A thin stainless plate, 3 mm thick, stops a bag from bulging out of a robot's gripper. It must stand off the aluminium bars behind it.

- Gap between plate and bar: 30 mm.
- An M8 button-head screw passes through the plate and this part into a thread in the bar.
- The bar is 40 mm wide, with the thread on its centre line.
- Six support each plate, and together they take about 500 N from the bag when the arm brakes.
- Twelve per robot makes 2400 a year.

The screw's clamping force loads this part far more than the bag does. At about 15 kN, a ring of 20 mm outside and 9 mm inside bears 15,000 / 250 = 60 MPa, well within 6061-T6. It also spreads the force over the thin plate, beyond the 14 mm screw head, and stays inside the 40 mm bar.

The length is the gap, 30 mm. All six must match, or the plate is pulled out of flat, so both ends are faced.

It is turned from bar with small chamfers outside and a plain 9 mm bore that clears the screw. Aluminium matches the bar behind it.

The part in CadQuery (millimetres):

```python
"""Plate spacer."""

import cadquery as cq

CLEAR = {3: 3.4, 4: 4.5, 5: 5.5, 6: 6.6, 8: 9, 10: 11, 12: 13.5, 16: 17.5, 24: 25}

HOLDER_X = (405, 461)
SIDE_PLATE_X = 375

result = (
    cq.Workplane("XY")
    .circle(20 / 2)
    .extrude(HOLDER_X[0] - SIDE_PLATE_X)
    .edges("%CIRCLE")
    .chamfer(0.5)
    .faces(">Z")
    .workplane()
    .hole(CLEAR[8])
)
```
